The upper shell of a toy quadcopter styled as a sports car. Datum: x left of centre, y to the tail, z up, in mm.
- It covers a chassis 62 wide at the nose and 40 at the waist, from y −78.6 to 43, and the rear arm hinges at (±27, 26.3).
- Front rotors sweep to within 39 of the centre line.
- The front arms turn under the shell's rim on hinges at (±24, −32), the tops of their roots at z 46.2. Folded back, they stop against the shell's housings over the rear hinges.
- Four 1.7 × 6 screws come up from below, with seats at (±10, −50, 47.9) and (±10, 37, 38.8).
- A push switch stands at (0, −11), its top at z 48. It travels 0.25, and the user must be able to press it through the closed shell.
- Headlamp panes face forward in the nose; tail lamp panes are fitted from below near (±24, 33).
- A separate roof panel, 14 × 15.2 × 1, is bonded in at y −37.8.
- The tool may have one side slide.
- 100,000 a year.

Styling sets the outside, and the mould's pull sets how the openings are cut. The shell is injection moulded in ABS with a 1.15 mm wall and 1.5° of draft on the flanks, but 0.7° on the housings over the rear hinges. The tail lamp and roof openings face up, in line with the pull. Only the nose windows face forward, and the one permitted slide forms them.

Panel lines 0.25 mm deep leave 0.9 mm of wall. The flanks reach 33 mm from the centre over the bonnet, clear of the rotors, draw in to 22 mm at the waist and swell to 35 mm over the rear hinges.

A 0.6 mm slot frees a 9.2 mm disc on a 4.8 mm neck, with a plunger that stops 0.3 mm above the switch. A press moves it 0.55 mm. Over 7.4 mm that strains the plastic by about 1.7 %, which is high for ABS and needs a cycling test. Bosses 3.9 mm across at the root take the screws, and two ledges carry the roof panel.

CAD program (CadQuery, mm):

```python
"""Canopy."""

import math
import cadquery as cq

WALL = 1.0
DRAFT = 0.7
SHELL_PILOT = 1.3
SHELL_BOSS = 3.8
SHELL_LENGTH = 6
FRONT_HINGE = (24, -32, 46.2)
REAR_HINGE = (27, 26.3, 21.5)
CANOPY_WALL, GROOVE, GROOVE_WIDTH, CANOPY_DRAFT = 1.15, 0.25, 0.45, 1.5
CROWN_START, CROWN_STEP, CROWN_HALF, CREASE_RAMP = -84, 8, 38, 2.4
CROWN = [(44.5, 1.0, 15.5, 0), (49.2, 0.6, 14.5, 0.1), (52.0, 0.4, 13.8, 0.7), (53.5, 0.3, 14.2, 1.2), (54.5, 0.3, 16.2, 1.3), (55.3, 0.3, 20.2, 1.1), (56.0, 0.4, 27, 0.4), (56.7, 0.7, 32, 0),
         (57.2, 1.1, 33, 0), (57.2, 1.3, 33, 0), (56.6, 1.3, 33, 0), (55.3, 1.3, 33, 0), (53.6, 1.3, 33, 0), (51.4, 1.3, 33, 0), (48.6, 1.3, 33, 0), (46.0, 1.2, 33, 0), (47.2, 1.2, 33, 0), (50.5, 1.2, 33, 0)]
FLANK = [((0, -80.4), (0, -75.6), 5, 0), ((9, -79.9), (8, -75.1), 5, 0), ((17, -78.4), (15, -73.4), 5.5, 0), ((24.5, -75.4), (21.4, -69.2), 7, 0), ((30, -70.4), (25.8, -64), 8, 0),
         ((32.2, -62), (27.9, -57.5), 8, 0), ((32.7, -50), (28.6, -48.5), 7, 0), ((32.6, -38), (27.9, -38), 7, 0), ((31.4, -28.5), (25.2, -30.5), 7, 0), ((27.4, -23), (21.2, -24.5), 8, 0.1),
         ((23.2, -18), (17.6, -18), 9.5, 0.7), ((21.7, -9), (16.6, -9.5), 10.5, 1), ((21.6, 2), (16.4, 2), 10.5, 1), ((21.6, 14), (16.1, 14), 9.5, 1), ((21.3, 26), (15.8, 26), 8, 0.6),
         ((20.2, 35), (15.5, 34.5), 7, 0), ((18.6, 42), (14.8, 40.4), 6.5, 0), ((15.6, 45.6), (12.8, 42.8), 5, 0), ((8, 46.6), (7, 43.6), 4.5, 0), ((0, 46.8), (0, 43.8), 4.5, 0)]
ROUND = [(0, 1), (0.06, 0.72), (0.2, 0.46), (0.42, 0.25), (0.7, 0.1), (1, 0), (1.35, -0.1)]
SCALLOP = [(0, 1), (0.08, 0.76), (0.42, 0.62), (0.68, 0.43), (0.77, 0.15), (1, 0), (1.35, -0.1)]
SHOULDER = [(14, 4.6), (34.6, 20.6, 3), (35.2, 27.5, 4), (33, 33, 4), (14, 45.4)]
SHOULDER_HIGH, SHOULDER_SLOPE = (34, 28.8), 39
FENDER_RIM, SHOULDER_RIM, TAIL_RIM = FRONT_HINGE[2] + 0.3, REAR_HINGE[2] + 0.3, 32.7
RIM = [(-100, 33), (-71, 33, 5), (-64, 38.5, 4), (-62, FENDER_RIM, 2), (-16.5, FENDER_RIM), (8.6, 41.5), (9.8, SHOULDER_RIM), (60, SHOULDER_RIM)]
TAIL_GAP = [(20.4, 20), (20.4, 39.9), (22.6, 43.3), (22.6, 60)]
ARCH = [(0, 40.4), (14.5, 40.4, 4), (21, 32)]
FLANK_LINE = [(14.4, -72.4), (21.8, -66.2), (26.2, -57.5), (27.3, -48.5), (26.6, -38.6), (23.8, -31.6), (19.6, -24.6), (16.2, -17), (15.3, -4), (14.9, 14), (14.2, 34)]
BONNET_FRONT, ROOF_REAR = -74.4, 36.4
SCREEN_LINE = [(24.9, -34), (16, -38.8), (6.6, -41.4)]
ROOF_LINES = [[(0, -16.4), (15.9, -15.8)], [(0, -21.8), (7.1, -21.6), (7.1, -19.2), (16.6, -18.3)], [(0, 24), (14.6, 23.2)]]
WING_LINES = [([(25.3, -60), (34, -62.4)], 51), ([(26.6, 16.6), (26.6, 29)], 30)]
HATCH_Y, HATCH_SIZE, HATCH_TILT = -37.8, (14.2, 15.6), 5.5
BUTTON_Y, BUTTON_D, BUTTON_NECK, BUTTON_ROOT, BUTTON_SLOT = -11, 9.2, 4.8, -3.6, 0.6
HEADLAMP = [(13.4, 45.4, 0.7), (29.4, 45.4, 1), (29.2, 51.6, 1), (22.5, 50.1, 8)]
NOSE_VENT = [(25.8, 42.9, 0.3), (27.2, 35.6, 0.35), (28.5, 42.7, 0.3)]
NOSE_HOLE, NOSE_HOLE_Z = 2.4, 42.9
TAIL_LAMP = [(20.6, 32.4, 0.4), (27.6, 30.8, 0.4), (26.6, 33.6, 1), (20.6, 37.6, 0.4)]
CANOPY_SCREWS = [(10, -50, 47.9), (10, 37, 38.8)]  # x, y, height of the seat
BOARD_Z = 37.5
BOARD_T = 1.0
SWITCH_H = 9.5  # height of the button's top over the board
SWITCH_GAP = 0.3
SWITCH_TOP = BOARD_Z + BOARD_T + SWITCH_H
UP = cq.Vector(0, 0, 1)


def both(half):
    """A closed outline from its +x half."""
    return [*(p for p in half if p[0]), *((-p[0], *p[1:]) for p in half[::-1] if p[0])]


def pairs(places):
    return [(side * p[0], *p[1:]) for p in places for side in (1, -1)]


def lean(height, draft=DRAFT):
    return abs(height) * math.tan(math.radians(draft))


def inset(points, depth):
    """The outline moved inward; corner radii follow."""
    way = math.copysign(1, sum(a[0] * b[1] - b[0] * a[1] for a, b in zip(points, [*points[1:], points[0]])))
    moved = []
    for k, p in enumerate(points):
        before, here, after = (cq.Vector(q[0], q[1], 0) for q in (points[k - 1], p, points[(k + 1) % len(points)]))
        a, b = (cq.Vector(-v.y, v.x, 0).normalized() * way for v in (here - before, after - here))
        spot = here + (a + b) * (depth / (1 + a.dot(b)))
        moved.append((spot.x, spot.y, *(max(r - depth * math.copysign(1, a.cross(b).z * way), 0.3) for r in p[2:])))
    return moved


def outline(points):
    """A wire on XY through (x, y) or (x, y, corner radius)."""
    face = cq.Face.makeFromWires(cq.Wire.makePolygon([cq.Vector(p[0], p[1], 0) for p in points], close=True))
    for p in points:
        if len(p) > 2:
            spot = cq.Vector(p[0], p[1], 0)
            face = face.fillet2D(p[2], [min(face.Vertices(), key=lambda v: (v.Center() - spot).Length)])
    return face.outerWire()


def prism(shape, start, end, draft=0, axis="z"):
    """An outline drawn along an axis; with draft it narrows toward the end. Its coordinates are x y, y z or x z."""
    plane, way = {"z": ("XY", cq.Vector(0, 0, 1)), "x": ("YZ", cq.Vector(1, 0, 0)), "y": ("XZ", cq.Vector(0, 1, 0))}[axis]

    def placed(wire, at):
        return wire.moved(cq.Location(cq.Plane.named(plane, (way * at).toTuple())))

    base = placed(outline(shape) if isinstance(shape, list) else shape, start)
    if draft:
        return cq.Solid.makeLoft([base, placed(outline(inset(shape, lean(end - start, draft))), end)], True)
    return cq.Solid.extrudeLinear(cq.Face.makeFromWires(base), way * (end - start))


def block(x0, x1, y0, y1, start, end):
    return prism([(x0, y0), (x1, y0), (x1, y1), (x0, y1)], start, end)


def post(at, d, start, end, draft=0, axis="z", end_d=None):
    """A round pin or hole of diameter d at its start."""
    origin, way = {"z": ((at[0], at[1], start), cq.Vector(0, 0, 1)), "y": ((at[0], start, at[1]), cq.Vector(0, 1, 0))}[axis]
    origin, way = cq.Vector(*origin), way * (end - start)
    end_d = d - 2 * lean(end - start, draft) if end_d is None else end_d
    if end_d == d:
        return cq.Solid.makeCylinder(d / 2, abs(end - start), origin, way)
    return cq.Solid.makeCone(d / 2, end_d / 2, abs(end - start), origin, way)


def pilot(at, start, end):
    """The cored hole for a shell screw."""
    return post(at, SHELL_PILOT + 0.05, start, end, 0.7)


def other_side(shape):
    return shape.mirror("YZ")


def twice(*shapes):
    return [*shapes, *map(other_side, shapes)]


def crown_row(y):
    """The row of CROWN at any y."""
    place = min(max((y - CROWN_START) / CROWN_STEP, 0), len(CROWN) - 1.001)
    k, t = int(place), place % 1
    rows = (CROWN[max(k - 1, 0)], CROWN[k], CROWN[k + 1], CROWN[min(k + 2, len(CROWN) - 1)])
    return [b + t * (c - a + t * (2 * a - 5 * b + 4 * c - d + t * (3 * (b - c) + d - a))) / 2 for a, b, c, d in zip(*rows)]


def crown_height(x, y):
    top, fall, crease, step = crown_row(y)
    return top - fall * (x / 20) ** 2 + step * min(max((abs(x) - crease) / CREASE_RAMP + 1, 0), 1)


def crown(depth):
    """All that lies under the canopy's top, lowered by depth."""
    sections = []
    for k, (top, fall, crease, step) in enumerate(CROWN):
        y, down = CROWN_START + k * CROWN_STEP, depth * (1.08 if k < 3 else 1.02)
        at = lambda x, rise: cq.Vector(x, y, top - down - fall * (x / 20) ** 2 + rise)
        foot, edges = crease - CREASE_RAMP, []
        for s in (1, -1):
            wing = [at(s * x, step) for x in (crease, (crease + CROWN_HALF) / 2, CROWN_HALF)]
            edges += [cq.Edge.makeLine(at(s * foot, 0), wing[0]), cq.Edge.makeSpline(wing), cq.Edge.makeLine(wing[2], cq.Vector(s * CROWN_HALF, y, 0))]
        middle = cq.Edge.makeSpline([at(-foot, 0), at(0, 0), at(foot, 0)])
        bottom = cq.Edge.makeLine(cq.Vector(CROWN_HALF, y, 0), cq.Vector(-CROWN_HALF, y, 0))
        sections.append(cq.Wire.assembleEdges([middle, *edges, bottom]))
    return cq.Solid.makeLoft(sections)


def band(wires, ruled=False):
    """The faces round the side of a loft, without its flat ends."""
    return [f for f in cq.Solid.makeLoft(wires, ruled).Faces() if f.geomType() != "PLANE"]


def flank(depth):
    """The drafted wall and its rounded edge, all round the canopy, moved in by depth."""
    ribs = []
    for wall, edge, height, scallop in FLANK:
        rib = []
        for plain, hollow in zip(ROUND, SCALLOP):
            inward, down = (a + (b - a) * scallop for a, b in zip(plain, hollow))
            x, y = (w + (e - w) * inward for w, e in zip(wall, edge))
            rib.append(cq.Vector(x, y, crown_height(*edge) - down * height + max(inward - 1, 0) * max(crown_height(x, y) - crown_height(*edge), 0) * 3))
        ribs.append(rib)
    ribs += [[cq.Vector(-p.x, p.y, p.z) for p in rib] for rib in ribs[-2:0:-1]]
    rings = []
    for k, rib in enumerate(ribs):
        along = [(b - p).normalized() + (p - a).normalized() for a, p, b in zip(ribs[k - 1], rib, ribs[(k + 1) % len(ribs)])]
        ups = [UP, *((b - p).normalized() + (p - a).normalized() for a, p, b in zip(rib, rib[1:], rib[2:])), rib[-1] - rib[-2]]
        moved = [p - a.cross(up).normalized() * depth for p, a, up in zip(rib, along, ups)]
        foot = moved[0] + along[0].cross(UP).normalized() * lean(moved[0].z - 15, CANOPY_DRAFT)
        rings.append([cq.Vector(foot.x, foot.y, 15), *moved, cq.Vector(moved[-1].x, moved[-1].y, 64)])
    steps = [(b[1] - a[1]).Length for a, b in zip(ribs, [*ribs[1:], ribs[0]])]
    start = len(FLANK) - 1
    marks = [sum((steps[start:] + steps[:start])[:k]) for k in range(len(steps) + 1)]
    wires = [cq.Wire.assembleEdges([cq.Edge.makeSpline(list(ring[start:] + ring[:start]), periodic=True, parameters=marks)]) for ring in zip(*rings)]
    sides = [*band(wires[:2], True), *band(wires[1:-1]), *band(wires[-2:], True)]
    return cq.Solid.makeSolid(cq.Shell.makeShell([cq.Face.makeFromWires(wires[0]), *sides, cq.Face.makeFromWires(wires[-1])])).fix()


def shoulder_plane():
    slope = math.radians(SHOULDER_SLOPE)
    return cq.Plane(origin=(SHOULDER_HIGH[0], 0, SHOULDER_HIGH[1]), xDir=(0, 1, 0), normal=(math.sin(slope), 0, math.cos(slope)))


def shoulder(depth):
    """The sloping housing over the left rear hinge."""
    above = cq.Workplane(shoulder_plane()).workplane(offset=-depth).rect(200, 200).extrude(100)
    return (
        cq.Workplane(obj=prism(inset(SHOULDER, depth), SHOULDER_RIM - 4, 48, DRAFT))
        .cut(above)
        .faces(">Z")
        .edges()
        .filter(lambda e: e.Center().x > 18)
        .fillet(1.6 - depth)
        .intersect(cq.Workplane(obj=block(15.6, 40, 0, 50, 0, 50)))
        .val()
    )


def skin(depth):
    """The canopy as a solid, moved in by depth."""
    return flank(depth).intersect(crown(depth)).clean().fuse(*twice(shoulder(depth))).clean()


def under_rim():
    """All that lies below the canopy's rim."""
    side = prism(RIM + [(RIM[-1][0], 0), (RIM[0][0], 0)], -60, 60, axis="x")
    return side.fuse(prism(both(ARCH), RIM[0][0], -70, axis="y"), prism(both(TAIL_GAP), SHOULDER_RIM - 1, TAIL_RIM, 3))


def strip(points, smooth=False):
    """A panel line through points, as a closed wire."""
    spots = [cq.Vector(x, y, 0) for x, y in points]
    if smooth:
        path = cq.Edge.makeSpline(spots)
        spots = [path.positionAt(k / 12) for k in range(13)]
    ways = [(b - a).normalized() for a, b in zip(spots, spots[1:])]
    spots[0], spots[-1] = spots[0] - ways[0] * 0.12, spots[-1] + ways[-1] * 0.12
    shifts = [(a + b).cross(UP) * (GROOVE_WIDTH / 2 / (1 + a.dot(b))) for a, b in zip([ways[0], *ways], [*ways, ways[-1]])]
    left, right = ([p + shift * s for p, shift in zip(spots, shifts)] for s in (1, -1))
    if not smooth:
        return cq.Wire.makePolygon(left + right[::-1], close=True)
    return cq.Wire.assembleEdges([cq.Edge.makeSpline(left), cq.Edge.makeLine(left[-1], right[-1]), cq.Edge.makeSpline(right), cq.Edge.makeLine(right[0], left[0])])


def panel_lines():
    across = lambda points: [(-x, y) for x, y in points[:0:-1]] + points
    sides = [prism(strip(points, True), 42, 64) for points in (FLANK_LINE, SCREEN_LINE)] + [prism(strip(points), low, 64) for points, low in WING_LINES]
    ends = [strip(across([(0, y), end]), True) for y, end in ((BONNET_FRONT, FLANK_LINE[0]), (ROOF_REAR, FLANK_LINE[-1]))]
    return [*twice(*sides), *(prism(wire, 42, 64) for wire in [*ends, *(strip(across(points)) for points in ROOF_LINES)])]


def button_slot(start, end):
    def keyhole(grow):
        half = (BUTTON_NECK + grow) / 2
        return post((0, BUTTON_Y), BUTTON_D + grow, start, end).fuse(block(-half, half, BUTTON_Y, BUTTON_ROOT, start, end)).clean()

    return keyhole(2 * BUTTON_SLOT).cut(keyhole(0)).clean()


def hatch_place():
    return cq.Location(cq.Vector(0, HATCH_Y, crown_height(4, HATCH_Y)), cq.Vector(1, 0, 0), HATCH_TILT)


def hatch_opening(start, end):
    x, y = HATCH_SIZE[0] / 2, HATCH_SIZE[1] / 2
    return prism([(a * x, HATCH_Y + b * y, 0.6) for a, b in ((1, 1), (-1, 1), (-1, -1), (1, -1))], start, end)


def nose_windows():
    """The headlamp openings, the vents under them and the hole between them, drawn along y."""
    return [*twice(prism(HEADLAMP, -95, -62, axis="y"), prism(NOSE_VENT, -95, -68, axis="y")), post((0, NOSE_HOLE_Z), NOSE_HOLE, -95, -77, axis="y")]


def make_canopy():
    ring = post((0, BUTTON_Y), BUTTON_D - 2.4, 50, 60).cut(post((0, BUTTON_Y), BUTTON_D - 2.4 - 2 * GROOVE_WIDTH, 50, 60))
    first, *others = panel_lines()
    lines = first.fuse(*others).clean().fuse(ring).clean().cut(skin(GROOVE)).clean()
    # Ledges for the hatch, the button's plunger and the screw bosses
    ledges = [block(-4, 4, s * (HATCH_SIZE[1] / 2 - 1.8), s * (HATCH_SIZE[1] / 2 + 1), -WALL, -2 * WALL).moved(hatch_place()) for s in (1, -1)]
    bosses = [post((0, BUTTON_Y), 2.2, crown_height(0, BUTTON_Y) - 0.7, SWITCH_TOP + SWITCH_GAP, 1)]
    for x, y, seat in pairs(CANOPY_SCREWS):
        boss = post((x, y), SHELL_BOSS + 0.1, crown_height(x, y) - 0.4, seat, DRAFT)
        bosses.append(boss.cut(pilot((x, y), seat, seat + SHELL_LENGTH - 0.4), post((x, y), 1.9, seat, seat + 0.3, end_d=SHELL_PILOT)).clean())
    room = skin(CANOPY_WALL).cut(*bosses, *ledges).clean()
    openings = [*nose_windows(), *twice(prism(TAIL_LAMP, 25, 48)), button_slot(50, 60), hatch_opening(50, 60).cut(*ledges), under_rim()]
    return skin(0).cut(*openings).clean().cut(lines).clean().cut(room).clean()


result = cq.Workplane(obj=make_canopy())
```
